Please design the right half of the tail for a walking toy dinosaur. It closes against the left half on the toy's mid-plane and carries the torso's banded armour on to a blunt tip.

Datum: the lower of two 4.4 mm torso posts that cross the mid-plane. The upper post is 1.5 mm further back and 8.5 mm higher. Around both, the torso leaves 1.5 mm of depth for your half, measured from the mid-plane.

The torso ends in a flat, open face 6.2 mm behind the datum at that height, leaning back 15° as it rises. There it is 31 mm high and 12 mm deep from the mid-plane.

A child may press down with 29 N, 82 mm behind the datum; the two halves share it. The toy is used indoors and must have no sharp points. We need 200,000 a year.

The hard part is the root: 14.5 N on a long lever has to pass through 1.5 mm of depth. I make the half as one ABS injection moulding, a shell open at the mid-plane and 1.5 mm thick, with a flat lug that fills the torso's slot.

The lug is about 17 mm high where the posts pass through it, in 4.65 mm holes. Beside the holes some 42 mm³ of section modulus remains, so 14.5 N x 81 mm gives 28 MPa. ABS yields at about 40. Two 1.3 mm ribs carry the load from the lug's root into the shell, and a wall closes the shell's front end.

Two screw posts, 24 and 53 mm behind the datum, take the heads from this side, so the other half shows no screws. Six armour bands are moulded in, all drafted to draw sideways.

Bands and tip are hollowed from the mid-plane to leave a 1.5 mm wall. With a plain room that ignored them, the wall behind the bands would be 3 to 4 mm thick and the tip about 5 mm; beside 1.5 mm walls, ABS that thick sinks and cools slowly. A few narrow places, such as the low rings over the back, stay about 2.5 mm thick.

The model, in CadQuery:

```python
"""Tail right. The brief's datum lies at x = 68, z = 60.5; x runs back, z up, and the half lies on the +y side of the mid-plane, y = 0."""

import math
import cadquery as cq


def polar(at, distance, degrees):
    """The place in the side view that lies at a distance and an angle from another."""
    return at[0] + distance * math.cos(math.radians(degrees)), at[1] + distance * math.sin(math.radians(degrees))


WALL = 1.5
DRAFT, PIN_DRAFT = 2, 0.6  # degrees: on armour and walls; on posts and holes
RIM_LEAN = 0.04  # slope of a shell where it meets its seam
PAST = 1.0  # a form runs so far past its seam before it is trimmed
SECTIONS = 26
TAIL = (
    (62, 45, 72, 76.5, 12.6, 0.38, 0.42, 0.52),
    (76, 42.5, 83, 72.5, 11, 0.38, 0.42, 0.52),
    (92, 41.5, 95, 68, 9.5, 0.38, 0.42, 0.55),
    (108, 41.5, 108, 65, 8.2, 0.38, 0.42, 0.55),
    (124, 44, 121, 63.5, 7, 0.38, 0.42, 0.55),
    (139, 49, 134, 64, 5.8, 0.4, 0.44, 0.55),
    (152, 55, 146, 66, 4.8, 0.5, 0.55, 0.55),
    (157, 60, 153, 66.5, 3.2, 0.5, 0.55, 0.55))
BAND_LINES = ((36, 50.5, 55, 86, 19), (53, 47, 66, 79.5, 15.8), (70, 43.5, 78, 74, 13.3), (85, 41.7, 89.5, 70, 11.8), (100, 41.3, 101.5, 66.5, 10.4),
              (114, 42, 113, 64.3, 9.2), (128, 45, 124.5, 63.5, 8.2), (141, 49.7, 136, 64.2, 7.2), (153, 55.5, 147, 66, 6.3))
BAND_GAP = 1.2
TAIL_CAP = ((144, 66.5, 2.5), (146, 69, 1.5), (160, 69.5, 1), (165.5, 67, 0.8), (164, 63.5, 1.5), (157, 57.5, 2), (151, 58.5, 5.5), (147, 64, 5.5),
            (159, 65.5, 4), (159, 62, 4))
TAIL_DISC_AT = (151, 58.5)
TAIL_JOINT = ((68.5, 38), (79.5, 80))
PLAY, SNUG = 0.25, 0.1  # on the diameter: a running fit, a seat
LEAD = 0.3  # the chamfer that leads a spigot, peg or shaft into its hole
SCREW_HOLE_D = 2.5
SPIGOT_D, SPIGOT_L = 4.4, 1.5
TUBE_D, WELL_D, SEAT = 7.2, 4.8, 1.6  # the post that takes its head, and the floor under the head
RIB, LUG = 1.3, 1.5  # a rib's thickness; a lug's, on each side of the seam
DEEP = 34  # deeper than any shell
TAIL_ROOT_SCREWS = ((68, 60.5), (69.5, 69))
TAIL_LUG = ((78.2, 72.2), (71, 73.5), (66.5, 72.5), (64.6, 69.5), (63.3, 62.5), (63.3, 59), (64.6, 56.9), (68, 55.6), (73.7, 55))
TAIL_RIBS = (((72, 57), (91, 55)), ((75, 69), (94, 62)))  # from the lug's root into the tail
TAIL_SCREWS = ((92, 55), (121, 53))


def blend(rows, count):
    """Rows at even steps, on curves that pass through the given ones and never overshoot them."""
    steps = [math.hypot(max(math.dist(a[:2], b[:2]), math.dist(a[2:4], b[2:4])), b[4] - a[4]) for a, b in zip(rows, rows[1:])]
    rates = [[(v - u) / h for u, v in zip(a, b)] for a, b, h in zip(rows, rows[1:], steps)]
    slopes = [rates[0], *([2 * p * q / (p + q) if p * q > 0 else 0 for p, q in zip(a, b)] for a, b in zip(rates, rates[1:])), rates[-1]]
    out = []
    for i in range(count):
        s, k = i * sum(steps) / (count - 1), 0
        while k < len(steps) - 1 and s > steps[k]:
            s, k = s - steps[k], k + 1
        t, h = s / steps[k], steps[k]
        out.append([(1 + 2 * t) * (1 - t) ** 2 * a + t * (1 - t) ** 2 * h * p + t * t * (3 - 2 * t) * b + t * t * (t - 1) * h * q
                    for a, b, p, q in zip(rows[k], rows[k + 1], slopes[k], slopes[k + 1])])
    return out


def stations(rows, grow=0):
    """The sections of a form, grown by a plate's rise or shrunk by a wall."""
    out = []
    for k, row in enumerate(rows):
        before, after = rows[max(k - 1, 0)], rows[min(k + 1, len(rows) - 1)]
        belly, back = cq.Vector(row[:2]), cq.Vector(row[2:4])
        across = (back - belly).normalized()
        runs = [cq.Vector(after[i:i + 2]) - cq.Vector(before[i:i + 2]) for i in (0, 2)]
        slant = [min(run.Length / abs(run.cross(across).z), 2) for run in runs]
        swell = min(math.hypot(1, (after[4] - before[4]) * 2 / abs((runs[0] + runs[1]).cross(across).z)), 2)
        if row[4] + grow * swell > 0.8 and (back - belly).Length + grow * sum(slant) > 1.5:
            out.append((belly - across * (grow * slant[0]), back + across * (grow * slant[1]), row[4] + grow * swell, *row[5:]))
    for _ in range(2):
        belly, back, *shape = out.pop(0)
        along = (back - belly).normalized().cross(cq.Vector(0, 0, 1))
        along = along * math.copysign(1, along.dot(out[0][0] + out[0][1] - belly - back))
        out = [(belly - along * max(grow, 0), back - along * max(grow, 0), *shape)] + out
        out.reverse()
    return blend([(belly.x, belly.y, back.x, back.y, *rest) for belly, back, *rest in out], SECTIONS)


def poles(row, past):
    """Control points of a section, from belly seam over the flank to back seam."""
    x0, z0, x1, z1, half, widest, low, high = row
    lean = min(RIM_LEAN * (half + past) / math.dist((x0, z0), (x1, z1)), 0.6 * min(widest * (1 - low), (1 - widest) * (1 - high)))
    net = ((0, 0), (lean, low), (widest * (1 - low), 1), (widest + (1 - widest) * high, 1), (1 - lean, high), (1, 0))
    return [cq.Vector(x0 + (x1 - x0) * s, past - (half + past) * t, z0 + (z1 - z0) * s) for s, t in net]


def section(net):
    """The closed wire of a section: two cubic arcs that meet smoothly at the crown, and the line across the seam."""
    crown = (net[2] + net[3]) * 0.5
    curve = cq.Edge.makeSpline(
        [net[0], crown, net[5]],
        tangents=[(net[1] - net[0]) * 6, (net[3] - net[2]) * 3, (net[5] - net[4]) * 6],
        parameters=[0, 0.5, 1],
        scale=False,
    )
    return cq.Wire.assembleEdges([curve, cq.Edge.makeLine(net[5], net[0])])


def flank(form, grow=0):
    """One half of a smooth body; it runs a little past its seam."""
    nets = [poles(row, PAST - grow / 10) for row in stations(form, grow)]
    for end, beside in ((0, 1), (-1, -2)):
        inward = (nets[beside][0] + nets[beside][-1] - nets[end][0] - nets[end][-1]).normalized()
        nets[end] = [p + inward * ((PAST - p.y) * RIM_LEAN) for p in nets[end]]  # a blunt end needs draft too
    return cq.Solid.makeLoft([section(net) for net in nets])


def area_of(outline):
    return sum(a[0] * b[1] - b[0] * a[1] for a, b in zip(outline, (*outline[1:], outline[0]))) / 2


def inset(outline, by):
    """The outline moved inward by a distance, with mitred corners."""
    turn, out = math.copysign(1, area_of(outline)), []
    for k, p in enumerate(outline):
        a, b = outline[k - 1], outline[(k + 1) % len(outline)]
        (ux, uz), (vx, vz) = (((q[0] - r[0]) / math.dist(q, r), (q[1] - r[1]) / math.dist(q, r)) for q, r in ((p, a), (b, p)))
        mitre = turn * by / (1 + ux * vx + uz * vz)
        out.append((p[0] - (uz + vz) * mitre, p[1] + (ux + vx) * mitre))
    return out


def ring(outline, depth):
    return cq.Wire.makePolygon([cq.Vector(x, -depth, z) for x, z in outline], close=True)


def prism(outline, low, high, draft=DRAFT, true_at=0):
    """The outline drawn from one depth to another, narrowing outward by its draft."""
    return cq.Solid.makeLoft([ring(inset(outline, (depth - true_at) * math.tan(math.radians(draft))), depth) for depth in (low, high)], True)


def post(at, d, low, high, draft=PIN_DRAFT):
    """A round post or hole across the body: d at the depth low, narrowing toward high."""
    length = abs(high - low)
    taper = length * math.tan(math.radians(draft))
    plane = cq.Plane(origin=(at[0], -low, at[1]), xDir=(0.6, 0, 0.8), normal=(0, low - high, 0))
    stud = cq.Solid.makeCone(d / 2, d / 2 - taper, length) if draft else cq.Solid.makeCylinder(d / 2, length)
    return stud.moved(cq.Location(plane))


def lead_in(at, d, face, into=1):
    """The chamfer at the mouth of a hole that runs from a face into greater depth, or (-1) toward the seam."""
    return post(at, d + 2 * (LEAD + 0.1), face - into * 0.1, face + into * (LEAD + 0.2), 45)


def facet(points, normal):
    """The flat convex face round points that share a plane."""
    loop = [max(points, key=lambda p: (p - points[0]).Length)]
    while True:
        here, best = loop[-1], None
        for p in points:
            if p is here:
                continue
            if best is None:
                best = p
                continue
            turn = (best - here).cross(p - here).dot(normal)
            if turn < -1e-6 or (turn < 1e-6 and (p - here).Length > (best - here).Length):
                best = p
        if best is loop[0]:
            return cq.Face.makeFromWires(cq.Wire.makePolygon(loop, close=True))
        loop.append(best)


def convex(points):
    """The convex solid round a set of points."""
    normals, faces = [], []
    for i, a in enumerate(points):
        for j, b in enumerate(points[:i]):
            for c in points[:j]:
                normal = (b - a).cross(c - a)
                if normal.Length < 1e-3:
                    continue
                for out in (normal.normalized(), normal.normalized() * -1):
                    if all((p - a).dot(out) < 1e-6 for p in points) and all(out.dot(n) < 1 - 1e-9 for n in normals):
                        normals.append(out)
                        faces.append(facet([p for p in points if abs((p - a).dot(out)) < 1e-6], out))
    return cq.Solid.makeSolid(cq.Shell.makeShell(faces))


def gem(corners, root=-0.5):
    """A faceted boss through its corners (x, z, depth), drafted down to the depth root."""
    spread = [(math.cos(a) * math.tan(math.radians(1.5 * DRAFT)), math.sin(a) * math.tan(math.radians(1.5 * DRAFT))) for a in (0.3, 1.9, 3.4, 5)]
    feet = [cq.Vector(x + dx * (depth - root), -root, z + dz * (depth - root)) for x, z, depth in corners for dx, dz in spread]
    return convex([cq.Vector(x, -depth, z) for x, z, depth in corners] + feet)


def cored(solid, wall=WALL):
    """The room inside a faceted boss, open at its root."""
    room = cq.Workplane(obj=solid)
    for face in solid.Faces():
        if face.normalAt().y < 0.99 and face.Area() > 1:
            plane = cq.Plane(origin=face.Center(), normal=face.normalAt())
            room = room.cut(cq.Workplane(plane).workplane(offset=-wall).rect(200, 200).extrude(20))
    return room.translate((0, 0.1, 0)).val()


def button(at, d, low, high, edge):
    """A round stud with a softened edge."""
    return cq.Workplane(obj=post(at, d, low, high, DRAFT)).edges("<Y").fillet(edge)


def band(k):
    """One faceted band of the tail's armour, a little thicker at its front."""
    corners = []
    for (x0, z0, x1, z1, half), shift, swell in ((BAND_LINES[k], BAND_GAP, 0.4), (BAND_LINES[k + 1], -BAND_GAP, -0.2)):
        for up, out in ((-0.04, 0.28), (0.33, 1), (0.68, 0.88), (0.75, 0.62)):
            corners.append((x0 + (x1 - x0) * up + shift * (0.5 + out * half / 16), z0 + (z1 - z0) * up - swell * (up < 0), out * half + swell))
    return gem(corners)


def tail_ring(form, k):
    """The ring over the tail's back at the front of a band."""
    x0, z0, x1, z1, _ = BAND_LINES[k]
    outline = [(x0 + (x1 - x0) * up + along, z0 + (z1 - z0) * up) for up, along in ((0.6, 1.8), (0.6, 6), (1.3, 6), (1.3, 1.8))]
    return cq.Workplane(obj=flank(form, 0.9)).intersect(cq.Workplane(obj=prism(outline, -2, 31, DRAFT / 2, 10))).val()


def box(at, way, start, end, width):
    """A rectangle in the side view that runs from start to end along a way."""
    return [polar(polar(at, along, way), aside * width / 2, way + 90) for along, aside in ((start, -1), (end, -1), (end, 1), (start, 1))]


def rib(start, end, low=-0.5, thick=RIB):
    way = math.degrees(math.atan2(end[1] - start[1], end[0] - start[0]))
    return prism(box(start, way, 0, math.dist(start, end), thick), low, DEEP, -PIN_DRAFT, low)


def group(shapes):
    return cq.Workplane().newObject(shapes)


bands = [band(k) for k in range(2, 8)]
cap = gem(TAIL_CAP, -0.7)

skin = (
    cq.Workplane(obj=flank(TAIL))
    .union(group(bands + [tail_ring(TAIL, k) for k in range(2, 8)]))
    .union(group([cap]))
    .union(button(TAIL_DISC_AT, 7, -0.3, 6.8, 0.5))
    .union(button(TAIL_DISC_AT, 3.5, 5, 7.4, 0.4))
    .intersect(group([prism((*TAIL_JOINT, (175, 80), (175, 38)), -2, 30)]))
    .union(group([prism(TAIL_LUG, -0.6, LUG)]))
)

# bands, tip and the tip's disc are cored too, so that no thick ABS sinks
rooms = [cored(solid) for solid in bands] + [cored(cap), post(TAIL_DISC_AT, 7 - 2 * WALL, -0.9, 6.8 - WALL, DRAFT)]
ribs = [prism(inset((*TAIL_JOINT, (50, 80), (50, 38)), -WALL), -2, 30, -DRAFT)]
openings, wells = [], []
for at in TAIL_SCREWS:
    ribs.append(post(at, TUBE_D, -0.5, DEEP, -PIN_DRAFT))
    openings += [post(at, SPIGOT_D + SNUG, -0.8, SPIGOT_L), lead_in(at, SPIGOT_D + SNUG, 0),
                 post(at, SCREW_HOLE_D, 0, SPIGOT_L + SEAT + 0.5, 0)]
    wells.append(post(at, WELL_D, SPIGOT_L + SEAT, DEEP, -PIN_DRAFT))
for ends in TAIL_RIBS:
    ribs.append(rib(*ends))
for at in TAIL_ROOT_SCREWS:
    openings.append(post(at, SPIGOT_D + PLAY, -0.8, LUG + 1, 0))
    wells.append(lead_in(at, SPIGOT_D + PLAY, LUG, -1))

body = skin.cut(group(wells))
hollow = cq.Workplane(obj=flank(TAIL, -WALL)).union(group(rooms)).cut(group(ribs)).union(group(openings))

result = (
    body.cut(hollow)
    .cut(cq.Workplane().box(400, 5, 400, centered=False).translate((-200, 0, -150)))
    .mirror("XZ")
)
```
